A counterbalance cylinder on a robot's shoulder hangs between two pins, one in the column and one in the link arm. Each pin stands out of a milled face on an iron casting, which has a 45 mm bore, 46 mm deep. Measured out from that face, the pin carries the 25 mm wide inner ring of a spherical bearing (bore 35 mm, outside 46 mm), centred at 16 mm. The cylinder pulls across the pin with up to 31.6 kN and turns on a pin through up to 170°; the pin must never work loose in the casting, yet fitters must be able to take the bearing off. We need 600 a year.

The pin is a short cantilever, so I keep the load close to the casting. A 3.5 mm collar, 48 mm across, sets the ring's position and backs its full face. The bending lever at the collar is then 12.5 mm: 31.6 kN × 12.5 mm = 395 N m, or about 95 MPa in the 35 mm seat. Quenched and tempered 42CrMo4 bears that with room for shocks.

The pin is turned from bar and both seats are ground. The 45 mm shank is 0.06 mm oversize and sits 45 mm deep, so it stays put without a lock. The 35 mm seat is 0.02 mm undersize, so the ring slides off. The seat ends flush with the ring, and an M12 thread in the end, 24 mm deep, takes a screw and washer that keep the ring on.

The part in CadQuery (millimetres):

```python
"""Pivot pin."""

import math
import cadquery as cq

SLIP = 0.04  # play of a pilot or a sliding shaft
SHRUNK = 0.06
PITCH = {3: 0.5, 4: 0.7, 5: 0.8, 6: 1, 8: 1.25, 10: 1.5, 12: 1.75, 16: 2, 20: 2.5, 24: 3}
DRILL_POINT = 140


def tapped(size, deep):
    """The cutter of a tapped hole that starts at the origin and goes down: thread, tapping drill and drill point."""
    r, core = size / 2, (size - PITCH[size]) / 2
    depth = deep + 3 * PITCH[size]
    tip = depth + core / math.tan(math.radians(DRILL_POINT / 2))
    return (
        cq.Workplane("XZ")
        .polyline([(0, 0), (r, 0), (r, -deep), (core, -deep), (core, -depth), (0, -tip)])
        .close()
        .revolve(360, (0, 0), (0, 1))
    )


TABLE_R = 243
BALANCER_Y = -259
PIN_FACE = -TABLE_R
PIN_D, PIN_SHANK, PIN_SEAT = 35, 45, 45
EYE_WIDE = 25
PIN_COLLAR = PIN_FACE - BALANCER_Y - EYE_WIDE / 2

shank = cq.Workplane("XY").circle((PIN_SHANK + SHRUNK) / 2).extrude(-PIN_SEAT)
collar = cq.Workplane("XY").circle(48 / 2).extrude(PIN_COLLAR)
pin = cq.Workplane("XY", origin=(0, 0, PIN_COLLAR)).circle((PIN_D - SLIP / 2) / 2).extrude(EYE_WIDE)
PIVOT_PIN = shank.union(collar).union(pin).faces("<Z or >Z").edges().chamfer(1)

PIN_HOLE = tapped(12, 24).translate((0, 0, PIN_COLLAR + EYE_WIDE))

result = PIVOT_PIN.cut(PIN_HOLE)
```
